Back and side walls of an electrical cabinet on a cable winder. Datum: the middle of the back's outer face, seen from the door; x right, z up, depth toward the door.

- Two posts behind it have M8 threads at x = ±117.5, z = −125 and 100.
- The door is 280 x 380 mm. Its rim reaches back to depth 212.5 and its inside is at 227.8. It carries a foam seal, 10 mm thick and 12 mm wide, centred 125.6 mm either side of the middle; a third of its thickness should be squeezed.
- Separate roof and floor panels fit between the side walls and close the front frame above and below.
- An equipment plate, 224 x 330 mm, goes in through the front onto four supports at x = ±103, z = ±153.
- Left wall: an 80 mm fan with a 76 mm bore at depth 90, z = 125; M4 fixings on a 71.5 mm square, and two for its hood at depths 34 and 146.
- Back: a resistor on two M4 fixings at x = 60, z = −162 and 102.
- 13 kg in all, dusty air, 200 a year.

One sheet makes the back and both sides, so there is no seam where the cabinet hangs. It is 1.2 mm DC01, laser-cut with every hole and folded; at 200 a year that needs no special tools. Powder coating follows the welding.

The outline matches the door, 280 x 380 mm, and the walls end at depth 211, which leaves the door's rim 1.5 mm. Each side then turns in by 15 mm, which stiffens the edge and still leaves 250 mm for the plate to pass.

A last 10 mm fold points forward to depth 221. The free seal reaches back to 217.8, so this lip sinks 3.2 mm into it, about a third.

At top and bottom the lips are cut away to let in the front folds of roof and floor. The post holes are 9 mm for M8. The supports press into 8.7 mm holes and the M4 studs into 4 mm ones.

The model, in CadQuery:

```python
"""Cabinet shell. Back and both sides, each with a return and the lip that meets the gasket."""

import cadquery as cq

TUBE = 55
PEDESTAL_X, PEDESTAL_W = -106, 290
POST_XS = [PEDESTAL_X + side * (PEDESTAL_W - TUBE) / 2 for side in (-1, 1)]
CABINET_W, CABINET_H, CABINET_D = 280, 380, 211
SHEET, BEND_R = 1.2, 1.2
FOLD = SHEET + BEND_R
RETURN = 15
LIP = 10
OPENING_W = CABINET_W - 2 * RETURN
FIXING_ZS, FIXING_HOLE = (-125, 100), 9
STANDOFF_GRID = (206, 306)
STANDOFF_D = 8.7
OUTLET_YZ = (-90, 125)
VENT_FAN_BORE = 76
VENT_FAN_HOLES = (71.5, 71.5, 2, 2)
VENT_STUD_D = 4
HOOD_HOLES = 112
RESISTOR_XZ = (60, -30)
CAGE_HOLES = 264
SIDES = (-1, 1)


def bend(body, corners, radius):
    """Round the upright edges that stand at the corners."""
    edges = [body.edges(cq.selectors.NearestToPointSelector((x, y, 0))).val() for x, y in corners]
    return body.newObject(edges).fillet(radius)


FIXING_XZS = [(x - PEDESTAL_X, z) for x in POST_XS for z in FIXING_ZS]
CAGE_STUD_XZS = [(RESISTOR_XZ[0], RESISTOR_XZ[1] + side * CAGE_HOLES / 2) for side in SIDES]

# One half of the folded section: its outer and inner faces, from the back to the lip
outer = [
    (CABINET_W / 2, 0),
    (CABINET_W / 2, -CABINET_D),
    (OPENING_W / 2 + SHEET, -CABINET_D),
    (OPENING_W / 2 + SHEET, -CABINET_D - LIP),
]
inner = [
    (CABINET_W / 2 - SHEET, -SHEET),
    (CABINET_W / 2 - SHEET, SHEET - CABINET_D),
    (OPENING_W / 2, SHEET - CABINET_D),
    (OPENING_W / 2, -CABINET_D - LIP),
]
shell = (
    cq.Workplane("XY")
    .polyline([(0, 0)] + outer + inner[::-1] + [(0, -SHEET)])
    .close()
    .extrude(CABINET_H / 2, both=True)
)
shell = bend(shell, [outer[0], outer[1], inner[2]], FOLD)
shell = bend(shell, [inner[0], inner[1], outer[2]], BEND_R)
shell = shell.mirror("YZ", union=True)

# The lips stop short of the top and bottom
notches = (
    cq.Workplane("XY")
    .pushPoints([(0, -CABINET_D, s * (CABINET_H / 2 + SHEET)) for s in SIDES])
    .box(OPENING_W + 2 * FOLD, 4 * LIP, 2 * RETURN)
)

# Holes in the back
back_holes = (
    cq.Workplane("XZ")
    .pushPoints(FIXING_XZS)
    .circle(FIXING_HOLE / 2)
    .rarray(*STANDOFF_GRID, 2, 2)
    .circle(STANDOFF_D / 2)
    .pushPoints(CAGE_STUD_XZS)
    .circle(VENT_STUD_D / 2)
    .extrude(SHEET)
)

# Fan outlet in the side, with the holes for the fan and the hood
outlet_holes = (
    cq.Workplane("YZ", origin=(-CABINET_W / 2, *OUTLET_YZ))
    .circle(VENT_FAN_BORE / 2)
    .rarray(*VENT_FAN_HOLES)
    .circle(VENT_STUD_D / 2)
    .pushPoints([(s * HOOD_HOLES / 2, 0) for s in SIDES])
    .circle(VENT_STUD_D / 2)
    .extrude(SHEET)
)

result = shell.cut(notches).cut(back_holes).cut(outlet_holes)
```
